The press carriage of a printing machine runs to and fro on two parallel round shafts. This part is one of them.

Datum: inner face of the front support.
- Supports: inner faces 288 mm apart, each with a blind socket of 20 mm diameter, 16 mm deep. An M6 set screw meets the shaft from below, 8 mm inside each face.
- Carriage: two dry, PTFE-lined bushes, bore 20 mm, 25 mm long, centres 126 mm apart. They are pushed on over the shaft's end.
- Stroke 121 mm, up to 1,000 double strokes an hour.
- Upward load, carriage back: 545 N at 142 mm. Carriage forward: 965 N at 20 mm.
- No oil allowed; ink mist and thinner about.
- 600 a year, two to a machine.

Dry bushes need a hard, smooth partner that doesn't rust, so I take C45, induction-hardened, ground and hard-chromed. The diameter is 19.95 mm, a running fit in the bushes that also slides into the sockets.

The carriage-back case governs. Taken as simply supported, 545 N near the middle gives 39 N·m; on a 780 mm³ section that is 50 MPa, with about 0.17 mm of bend. The larger load, close to a support, gives less.

The length is 319 mm. That fills both sockets but for 0.5 mm at each end, so the supports can't jam against the shaft.

Each end has a lead-in 3 mm long and 0.8 mm deep, about 15°. It enters a bush without shaving the lining. The set screws land 7.5 mm from the ends, on the full diameter, so the shaft needs no flats, threads or grooves.

The model, in CadQuery:

```python
"""Shaft, along Z from its front end; the front support's inner face is at z = 15.5."""

import cadquery as cq

PLAY = 0.05
ROD_Y = -50
SHAFT_D = 20
LEAD_IN = (0.8, 3)
FORWARD = 30
CARRIAGE_STROKE = 125
OVERRUN = 2  # at each end the carriage stops this far short of its drive cylinder's full stroke
BACK = CARRIAGE_STROKE - 2 * OVERRUN - FORWARD
CARRIAGE_Y = (-35, 116)
END_GAP = 8
SOCKET = 16
BRIDGE_Y = (ROD_Y + CARRIAGE_Y[0] - FORWARD - END_GAP, ROD_Y + CARRIAGE_Y[1] + BACK + END_GAP)
SHAFT_L = BRIDGE_Y[1] - BRIDGE_Y[0] + 2 * SOCKET - 1

r, (drop, run) = (SHAFT_D - PLAY) / 2, LEAD_IN
result = (
    cq.Workplane("XZ")
    .polyline([(0, 0), (r - drop, 0), (r, run), (r, SHAFT_L - run), (r - drop, SHAFT_L), (0, SHAFT_L)])
    .close()
    .revolve(360, (0, 0), (0, 1))
)
```
